- The joint piece between the roll axis and the root of a robot thumb. It swings through 90° and carries the thumb's knuckle hinge, which bends 50°.
- Origin on the swing axis, which is z. All sizes in mm.
- Swing bearing: a fixed 4 mm pin along z, in a steel jaw 11.2 high inside.
- Swing rod: a ball end on a 2 mm pin parallel to z, at x 4.0, y 6.9. The rod's eye is 7 across and 1.5 thick, and tilts up to 34° when the thumb rolls.
- Knuckle hinge: a 4.02 mm pin along x, at y −16, z −1, held in two plates 11 apart inside.
- Knuckle rod: 2.5 thick, coming from above, on a 2 mm pin along x at y −7.2, z 4.3.
- Stop screw of the knuckle's drive: a head 5 across, centred on x 0, that moves with the plates above the hinge. At one end of the bend its rim comes to y −9.5, z 4.8.
- Loads: up to 425 N from the swing rod, and 20 N at a thumb tip 106 from the hinge.
- A thin cover will be bonded round the underside.
- Indoor use; 500 a year.

Two hinges at right angles and two rod pins have to keep their places in a space about 11 mm high and wide. One milled piece of 7075-T6 does that, with all cross bores made from the solid.

It fills the jaw to 11.0 mm and the space between the plates to 10.8 mm, so each side has 0.1 mm of play. Both hinge bores have 0.07 mm of play, part of which the hard anodising takes up.

The swing rod decides the fork. At 34° its eye takes up 5.2 mm, so the fork is 6.6 mm wide, and its floor lies 3.7 mm from the pin to clear the eye's 3.5 mm radius. That leaves two cheeks of 2.2 mm. On the 2 mm pin, 425 N gives 425 / (2 × 2 × 2.2) = 48 MPa.

The knuckle rod drops into a 2.7 mm slot from above. Recesses 1.05 mm deep in both flanks take the cover's cheeks, so the cover doesn't widen the yoke between the plates.

The model, in CadQuery:

```python
"""Swing yoke."""

import math
import cadquery as cq

THUMB_MCP = (-16, -1)  # y, z on the swing yoke
RUN = 0.07
PRESS = 0.02
PIN = 2
THUMB_PIN = 4
SLOT = 2.7
LUG_R = 2.3
SWING_LEVER = 8
SWING_LEVER_ANGLE = 60
C_IN = 5.6
BARREL_R = 3.8
ROOT_HALF = 5.5
SWING_FORK = (3.2, 3.3)  # for the swing rod's end: y of its floor, half its width
ROOT_ANCHOR, YOKE_EYE = (-7.2, 4.3), 3.6  # on the swing yoke: the root rod's pin, and the radius round the root's
YOKE_HEEL = (-9, -2.5, 3)
YOKE_CHEEK, YOKE_RECESS = 1, [(-15.2, -10), (-15.2, -5), (-12.4, -3.2), (-11.4, 0.6, 1.3), (-8.6, 0.6, 1.3), (-8.6, -2), (-5.4, -2), (-5.4, -10)]  # the cover's cheeks lie in the yoke's flanks
STOP_ROOM = (2.9, -9.4)  # in the swing yoke, for the stop screw of the root's drive: half width, and y of its end
ROOT_PIN_D = THUMB_PIN + PRESS


def belt(plane, *circles):
    """The outline that a belt makes round circles (u, v, radius), given anticlockwise."""
    touch = []
    for (u0, v0, r0), (u1, v1, r1) in zip(circles, circles[1:] + circles[:1]):
        touch.append(math.atan2(v1 - v0, u1 - u0) - math.acos((r0 - r1) / math.hypot(u1 - u0, v1 - v0)))
    on = lambda c, a: (c[0] + c[2] * math.cos(a), c[1] + c[2] * math.sin(a))
    shape = cq.Workplane(plane).moveTo(*on(circles[0], touch[-1]))
    for k, c in enumerate(circles):
        wrap = (touch[k] - touch[k - 1]) % math.tau
        if k > 0:
            shape = shape.lineTo(*on(c, touch[k - 1]))
        shape = shape.threePointArc(on(c, touch[k - 1] + wrap / 2), on(c, touch[k]))
    return shape.close()


def slab(x0, x1, y0, y1, z0, z1):
    return cq.Workplane("XY").box(x1 - x0, y1 - y0, z1 - z0, centered=False).translate((x0, y0, z0))


SWING_BALL = (SWING_LEVER * math.cos(math.radians(SWING_LEVER_ANGLE)), SWING_LEVER * math.sin(math.radians(SWING_LEVER_ANGLE)))

high, half = C_IN - 0.1, ROOT_HALF - 0.1
part = (
    belt("XY", (0, 0, BARREL_R), (*SWING_BALL, LUG_R))
    .extrude(high, both=True)
    .cut(slab(-9, 9, SWING_FORK[0], 12, -SWING_FORK[1], SWING_FORK[1]))
    .union(slab(-BARREL_R, BARREL_R, -7, 0, -high, high))
    .union(slab(-BARREL_R, BARREL_R, YOKE_HEEL[0], 0, -high, 0))
    .union(belt("YZ", (*THUMB_MCP, YOKE_EYE), YOKE_HEEL, (*ROOT_ANCHOR, LUG_R)).extrude(half, both=True))
)

floor = half - YOKE_CHEEK - 0.05
for side in (-1, 1):
    recess = (
        cq.Workplane("YZ", origin=(side * floor, 0, 0))
        .polyline([p[:2] for p in YOKE_RECESS])
        .close()
        .offset2D(0.1, "intersection")
        .extrude(side * (9 - floor))
        .edges("|X and >Z")
        .fillet(YOKE_RECESS[3][2] + 0.1)
    )
    part = part.cut(recess)

part = part.cut(slab(-SLOT / 2, SLOT / 2, -13, -4.2, 1.8, 9).edges("|Z").fillet(1.3))
part = part.cut(
    slab(-STOP_ROOM[0], STOP_ROOM[0], -24, STOP_ROOM[1], THUMB_MCP[1] + YOKE_EYE - 0.1, 9).edges("|Z").fillet(2.8)
)

swing_holes = (
    cq.Workplane("XY")
    .circle((THUMB_PIN + RUN) / 2)
    .moveTo(*SWING_BALL)
    .circle(PIN / 2)
    .extrude(9, both=True)
)
root_holes = (
    cq.Workplane("YZ")
    .moveTo(*THUMB_MCP)
    .circle((ROOT_PIN_D + RUN) / 2)
    .moveTo(*ROOT_ANCHOR)
    .circle(PIN / 2)
    .extrude(9, both=True)
)

result = part.cut(swing_holes).cut(root_holes)
```
